- Sits between two steel or titanium link plates at a pivot of a powered suit, and takes the tipping of one plate against the other.
- Datum: the pivot's axis. The plates run 1 mm apart. A bush flange 27 mm across and 1 mm thick fills the middle of that gap.
- Two 6 mm stop pins stand out of one plate, 19 mm either side of the axis. The pad stays with that plate.
- The other plate swings over the pad, dry, at walking pace. It has two curved tracks for the pins, 6.4 mm wide.
- A hub screwed to the pinned plate holds a second acetal ring, 54 mm across and 34.4 mm in the bore, against the far side of the swinging plate, with 0.15 mm of play.
- The smallest plate eyes are 54 mm across; beyond that nothing backs the pad.
- Tilt: up to 70 Nm.
- Dust and sweat, no oil.
- 27 a year.

The gap sets the thickness at 1 mm, so this is a flat ring cut by laser from acetal sheet, which slides dry on metal. I use the whole 54 mm of the eye, because the outer edge does most against tilt. Over the full ring, 70 Nm presses 70,000 × 27 / 389,000 = 4.9 MPa at the rim. A loose pad can't pull, so this counts on the ring under the hub to press back on the opposite side. The pin tracks in the facing plate take some of that area away, so the real figure is higher. With their whole 6.4 mm band left out, it is 70,000 × 27 / 247,000 = 7.7 MPa with the plate flat on the pad. But the 0.15 mm of play lets the plate lean, until it bears on a sliver of the rim about 5 mm deep, some 106 mm² in all. The two rings then press about 50 mm apart, with 70,000 / 50 = 1,400 N each. That is 1,400 / 106 = 13 MPa on average, and about 2.5 times as much, 33 MPa, at the very edge. Acetal gives by about 2% at 35 MPa and yields only near 65 MPa, so it bears that, but the rim will wear first.

The bore is 27.6 mm, which leaves 0.3 mm round the bush flange. Two 6.2 mm holes drop over the stop pins, so the pad can't turn with the moving plate and needs no glue. Between bore and pin holes 2.1 mm of material is left, which is enough for a part that is only squeezed.

The model, in FreeCAD:

```python
"""Thrust pad. Lies round a bush's flange, and on the stop pins of a wide pivot, and takes a link's tipping moment"""

import FreeCAD as App
import Part
from FreeCAD import Vector

GAP = 1
STOP_PIN = 6
PIVOT = 20
PIVOT_R = 27
TRACK_R = 19

part = Part.makeCylinder(PIVOT_R, GAP)
bore = Part.makeCylinder((PIVOT + 7.6) / 2, GAP)
stop_pins = [Part.makeCylinder((STOP_PIN + 0.2) / 2, GAP, Vector(x, 0, 0)) for x in (TRACK_R, -TRACK_R)]

result = part.cut([bore] + stop_pins)
Part.show(result)
```
